- Wipes conductive paste across a 0.2 mm steel stencil at up to 200 mm/s without scratching it.
- Datum: the lower edge of the holder that it is clamped to.
- The holder's face is 980 long and 50 high, between two side plates 980 apart.
- Ten M5 screws at 100 pitch, centred on the length, cross the blade 19 above the datum. A clamping strip covers it from 0 to 45.
- The wiping edge must lie 35 below the datum.
- The printed field is 909 wide.
- Force on the edge: 300 N in all, with the blade tilted up to 30 degrees. The stencil sags about 0.75 and the holder bows about 0.14.
- It touches paste and cleaning solvent, and wears.
- Two for the machine each year, before spares.

The edge has to follow a thin foil that sags and a holder that bows slightly, so the blade is polyurethane, not metal. It is a wearing part, and flat strip that is sawn and drilled is easy to replace.

The strip is 8 mm thick and 80 mm high: 45 mm clamped and 35 mm free to flex. How far it bends at 300 N depends on the grade's hardness and is to be tested with the paste.

At 978 mm long it leaves 1 mm to each side plate and covers the field with 34 mm over at both sides. The ten holes are 6 mm, which gives the M5 screws half a millimetre all round to set the edge level.

The part in CadQuery (millimetres):

```python
"""Blade. The datum, the holder's lower edge, is y = -27; the wiping edge is y = -62, and z = 0 lies on the holder's face."""

import cadquery as cq

BAR_L = 980
STRIP_YS = (-27, 18)
BLADE_T = 8
BLADE_DROP = 62
BLADE_SCREWS = [(100 * k - 450, -8) for k in range(10)]

result = (
    cq.Workplane("XY")
    .center(0, (STRIP_YS[1] - BLADE_DROP) / 2)
    .rect(BAR_L - 2, STRIP_YS[1] + BLADE_DROP)
    .extrude(BLADE_T)
    .cut(cq.Workplane("XY").pushPoints(BLADE_SCREWS).circle(6 / 2).extrude(BLADE_T))
)
```
